Each road wheel is a pair of discs, one on each side of its swing arm. Please design the disc; 1,400 are used a year.

Zero is the outer face of the arm's bearing, outward positive. The bearing's inner ring is 20 mm in the bore and 28.6 across; the outer ring starts at 29.1 and stands still, as does the arm's 60 mm hub, flush with it. The axle is 19.95 mm thick up to 33 mm, then M12 up to 52 mm. Disc and inner ring must be clamped together.

The track's inner face lies 65 mm from the axle's centre. Its drive lugs reach to -1 mm and may wander a little; its edge is at 56 mm. At full lift the wheel stands in a 140 mm arch of the side plate.

Load: 613 N a disc on a stair's edge, in grit and water.

The track's distance sets the diameter at 130 mm, which leaves 5 mm all round in the arch. The disc is turned from 6061 bar in two chuckings and hard anodised, since grit runs between it and the rubber.

A 27 mm nose, 3 mm high, bears on the turning inner ring only. It holds the disc clear of the outer ring and the hub, and leaves the lugs 4 mm to wander. The tread runs from 3 to 47 mm, so it stays 9 mm inside the track's edge.

The 20 mm bore is 35 mm deep, 2 mm more than the axle reaches, so the nut's force goes through the nose and not into the bore's floor. A 13 mm hole lets the M12 end through a 5 mm web. The nut seats there at 40 mm, in a dished face 7 mm behind the rim.

The body between is left solid, which needs no further cuts but makes each disc weigh about 1.4 kg.

CAD program (FreeCAD, mm):

```python
"""Wheel disc. Its nose bears on the bearing's inner ring at z = 0."""

import FreeCAD as App
import Part
from FreeCAD import Vector

WHEEL_D = 130
WHEEL_W = 44
WHEEL_FACE = 40


def section(*points):
    """The half section of a turned piece, as (diameter, z); a third number chamfers that corner."""
    spots, out = [Vector(p[0] / 2, 0, p[1]) for p in points], []
    for k, p in enumerate(points):
        near = (spots[k - 1], spots[(k + 1) % len(spots)])
        out += [spots[k] + (q - spots[k]).normalize() * p[2] for q in near] if len(p) > 2 else [spots[k]]
    return Part.Face(Part.makePolygon(out + [out[0]]))


rim = 3 + WHEEL_W
disc = section((20, 0, 0.5), (27, 0), (27, 3), (WHEEL_D, 3, 2), (WHEEL_D, rim, 2), (WHEEL_D - 22, rim), (WHEEL_D - 30, rim - 4), (50, rim - 4), (44, WHEEL_FACE),
               (13, WHEEL_FACE), (13, 35), (20, 35)).revolve(Vector(0, 0, 0), Vector(0, 0, 1), 360)

result = disc
Part.show(result)
```
